A syringe carriage slides up and down two parallel rods, thousands of strokes a week, with little lubrication. Design the rod.

Heights are from the top face of the foot plate:
- foot plate: aluminium, 5 mm thick, with a 6 mm reamed bore; the rod must stand square in it without a fastener, as the underside turns close above other parts
- top block: from 161 to 173 mm, with an 8 mm reamed bore and an M4 clamping screw from the side; a motor sits on the block and partly covers the bore
- carriage: sintered bronze bushes, 8.04 mm bore and 12 mm long, with centres 38 mm apart; on one rod their bores are 0.6 mm longer toward the other rod; 105 mm of travel, between 3 mm rubber buffer rings on the rods

The needle is 50 mm in front of the rods and pushes with 30 N. Per instrument two are needed, so 2,000 a year.

Bronze bushes running nearly dry need a hard, smooth partner, so the rod starts as 8 mm hardened and ground shafting. Only one end is turned down.

The needle's 30 N at 50 mm puts 0.75 N m on each rod. Over the 161 mm span this bends it by less than 0.03 mm, even if its ends held no moment, so 8 mm is stiff enough.

The turned end is a 6.03 mm spigot, 4.8 mm long. It presses into the 6 mm bore and stays 0.2 mm inside the underside. The 1 mm shoulder above it seats on the plate and squares the rod. A 0.4 mm chamfer starts the press.

Above the shoulder the rod is 172.5 mm long. It fills the block's bore for the clamping screw, but ends 0.5 mm below the top, so the motor sits on the block and never on the rod.

The model, in CadQuery:

```python
"""Guide rod. Pressed into the foot up to its shoulder, which lies at z = 0.

FOOT_H, CARRIAGE_H and BLOCK_H count from 7 mm below the foot plate's top face.
"""

import cadquery as cq

LEAD_IN = 0.4
FOOT_H = (2, 7)
ROD_D = 8
ROD_SPIGOT = 6
CARRIAGE_H = (115, 165)
BUMPER_T = 3
BLOCK_H = (CARRIAGE_H[1] + BUMPER_T, CARRIAGE_H[1] + BUMPER_T + 12)


def turned(profile):
    """Revolves (radius, z) points about Z."""
    return cq.Workplane("XZ").polyline(profile).close().revolve(360, (0, 0), (0, 1))


FOOT_T = FOOT_H[1] - FOOT_H[0]
ROD_L = BLOCK_H[1] - 0.5 - FOOT_H[1]
ROD_PROFILE = (
    (ROD_SPIGOT / 2 - LEAD_IN, 0.2 - FOOT_T),
    (ROD_SPIGOT / 2 + 0.015, 0.2 - FOOT_T + LEAD_IN),
    (ROD_SPIGOT / 2 + 0.015, 0),
    (ROD_D / 2, 0),
    (ROD_D / 2, ROD_L - LEAD_IN),
    (ROD_D / 2 - LEAD_IN, ROD_L),
)

result = turned([(0, ROD_PROFILE[0][1]), *ROD_PROFILE, (0, ROD_L)])
```
